Design the gear that steers a robot's drive wheel by walking round a fixed toothed ring. 200 are needed a year.

Datum: the shoulder of the gearmotor's output shaft.
- Ring: external spur teeth, module 2.5, 98 teeth, 20° pressure angle. The teeth lie from 1 to 25 mm above the shoulder.
- Distance between the axes: 147.5 mm.
- Shaft: 20 mm diameter, 25.5 mm long above the shoulder, with a 6 mm parallel key 21.5 mm long and an M6 thread in its end. An end washer, 2 mm thick, clamps the gear against the shoulder.
- Torque: 43 Nm steady and 82 Nm peak, in both directions, at up to 75 rpm.
- A fixed plate passes 35 mm above the shoulder.
- The teeth run open and greased, in indoor dust.
- Backlash at the pitch circle: about 0.2 mm.

The axis distance fixes the tooth count: 2 x 147.5 / 2.5 - 98 = 20. That is enough to hob without undercut.

The peak torque puts 82 / 0.025 = 3.3 kN on a tooth. Over the ring's 24 mm width, with a form factor of 0.32, the root sees 3300 / (24 x 2.5 x 0.32) = 170 MPa. The open mesh also meets grit, so I want hard flanks on a tough core: 16MnCr5, case hardened after hobbing, with the bore ground last.

The gear is 26 mm wide. It covers the ring's teeth by 1 mm at each side, and it stands 0.5 mm beyond the shaft's end, so the washer clamps the gear and not the shaft.

The keyway reaches 12.8 mm from the axis and leaves nearly 9 mm of steel to the tooth roots. Its corners are rounded to 0.5 mm. Each tooth is thinned by 0.1 mm, its share of the backlash.

The model, in FreeCAD:

```python
"""Pinion."""

import math
import FreeCAD as App
import Part
from FreeCAD import Vector

MODULE = 2.5
PINION_TEETH = 20
BACKLASH = 0.2
PINION_WIDE = 26


def polar(r, angle):
    return Vector(r * math.cos(math.radians(angle)), r * math.sin(math.radians(angle)), 0)


def spin(profile):
    """Revolves (radius, height) points about the Z axis."""
    points = [Vector(r, 0, z) for r, z in profile]
    section = Part.Face(Part.makePolygon(points + points[:1]))
    return section.revolve(Vector(0, 0, 0), Vector(0, 0, 1), 360)


def keyway_top(shaft, width):
    return round(shaft / 2 + 0.47 * width, 1)


def gear(teeth):
    """Involute spur gear, 20 degrees, with a tooth on +x."""
    pitch_r, pressure = MODULE * teeth / 2, math.radians(20)
    base_r, tip_r, root_r = pitch_r * math.cos(pressure), pitch_r + MODULE, pitch_r - 1.25 * MODULE
    involute = lambda r: math.tan(a := math.acos(min(base_r / r, 1))) - a
    half = lambda r: math.degrees((math.pi * MODULE - BACKLASH) / 4 / pitch_r + involute(pitch_r) - involute(r))
    start_r = max(base_r, root_r)
    radii = [start_r + (tip_r - start_r) * (k / 4) ** 1.5 for k in range(5)]
    edges = []
    for k in range(teeth):
        a, step = 360 * k / teeth, 360 / teeth
        rising, falling = Part.BSplineCurve(), Part.BSplineCurve()
        rising.interpolate([polar(r, a - half(r)) for r in radii])
        falling.interpolate([polar(r, a + half(r)) for r in reversed(radii)])
        if start_r > root_r:
            edges.append(Part.LineSegment(polar(root_r, a - half(start_r)), polar(start_r, a - half(start_r))).toShape())
        edges.append(rising.toShape())
        edges.append(Part.Arc(polar(tip_r, a - half(tip_r)), polar(tip_r, a), polar(tip_r, a + half(tip_r))).toShape())
        edges.append(falling.toShape())
        if start_r > root_r:
            edges.append(Part.LineSegment(polar(start_r, a + half(start_r)), polar(root_r, a + half(start_r))).toShape())
        edges.append(Part.Arc(polar(root_r, a + half(start_r)), polar(root_r, a + step / 2), polar(root_r, a + step - half(start_r))).toShape())
    return Part.Face(Part.Wire(edges))


def hollow(steps, edge=0.5):
    """The bore of a turned piece from (diameter, z0, z1) steps, with a lead-in at both mouths."""
    points = [(d / 2, z) for d, z0, z1 in steps for z in (z0, z1)]
    (r0, z0), (r1, z1) = points[0], points[-1]
    return [(r0 + edge, z0), (r0, z0 + edge), *points[1:-1], (r1, z1 - edge), (r1 + edge, z1)]


PINION_BORE = 20
PINION_KEY = 6
PINION_KEYWAY, KEYWAY_R = keyway_top(PINION_BORE, PINION_KEY), 0.5


def make_pinion():
    part = gear(PINION_TEETH).extrude(Vector(0, 0, PINION_WIDE))
    roots = [
        e for e in part.Edges
        if abs(e.Length - PINION_WIDE) < 1e-4
        and math.hypot(e.CenterOfMass.x, e.CenterOfMass.y) < MODULE * (PINION_TEETH / 2 - 1.2)
    ]
    part = part.makeFillet(0.38 * MODULE, roots)

    keyway = Part.makeBox(PINION_KEYWAY, PINION_KEY, PINION_WIDE, Vector(0, -PINION_KEY / 2, 0))
    corners = [
        e for e in keyway.Edges
        if abs(e.Length - PINION_WIDE) < 1e-4 and abs(e.CenterOfMass.x - PINION_KEYWAY) < 1e-4
    ]
    keyway = keyway.makeFillet(KEYWAY_R, corners)

    bore = spin([(0, 0), *hollow([(PINION_BORE, 0, PINION_WIDE)]), (0, PINION_WIDE)])
    return part.cut(bore).cut(keyway)


result = make_pinion()
Part.show(result)
```
